A countertop coffee brewer stands on four levelling legs, so 8,000 a year. Heights are from the worktop with the leg fully in.

Each leg runs in an M8 nut that sits from 18 to 24.5 mm, above a bottom panel (16 to 18 mm) with a 10.5 mm hole. Its lower end is held by a rubber foot. The foot has a hexagonal socket, 15.4 mm across flats, from 7 to 11 mm, with small lugs that close over it up to 13 mm. Staff turn the foot by hand, and the leg has to turn with it.

The leg must let the machine rise by 10 mm with the whole nut still engaged. Above the nut there is free space up to 60 mm. The fully loaded machine weighs about 52 kg and may rock onto two legs, unevenly, so allow 350 N on one. The worktop is often wet.

This is a short screw with a hexagon head, and 8,000 a year suits cold heading with a rolled thread. The steel is C10C, zinc plated 8 µm against the wet worktop.

The head is 16 mm across flats, so the 15.4 mm rubber socket grips it tightly and turns it. It is 4 mm high and fills the space under the foot's lugs.

The thread is M8 × 1.25, on a 24 mm shank. From the head's top at 11 mm to the nut's top is 13.5 mm, and 10 mm of levelling makes 23.5 mm. Just under the head, the shank stays at the 7.2 mm blank size, which gives the rolling dies a run-out.

Load is no issue: 350 N on the thread's 36.6 mm² is about 10 MPa.

CAD program (FreeCAD, mm):

```python
"""Leg. A hexagon head on z = 0 and a rolled thread above it.

z = 0 is 7 mm above the worktop with the leg fully in.
"""

import math

import FreeCAD as App
import Part
from FreeCAD import Vector

LEG_D = 8
LEG_PITCH = 1.25
LEG_L = 24
LEG_FLATS = 16
LEG_HEAD_H = 4


def turned(points):
    """Revolves an outline of (radius, z) points."""
    outline = Part.makePolygon([Vector(x, 0, z) for x, z in points + points[:1]])
    return Part.Face(outline).revolve(Vector(0, 0, 0), Vector(0, 0, 1), 360)


r, blank, top = LEG_D / 2, round(LEG_D - 0.65 * LEG_PITCH, 1) / 2, LEG_HEAD_H + LEG_L
corner_r = LEG_FLATS / 2 / math.cos(math.radians(30))
corners = [
    Vector(corner_r * math.cos(math.radians(60 * i)), corner_r * math.sin(math.radians(60 * i)), 0)
    for i in range(6)
]
head = Part.Face(Part.makePolygon(corners + corners[:1])).extrude(Vector(0, 0, LEG_HEAD_H))
leg = head.fuse(
    turned([
        (0, 0),
        (blank, 0),
        (blank, LEG_HEAD_H + 0.7 * LEG_PITCH),
        (r, LEG_HEAD_H + LEG_PITCH),
        (r, top),
        (0, top),
    ])
).removeSplitter()

result = leg
Part.show(result)
```
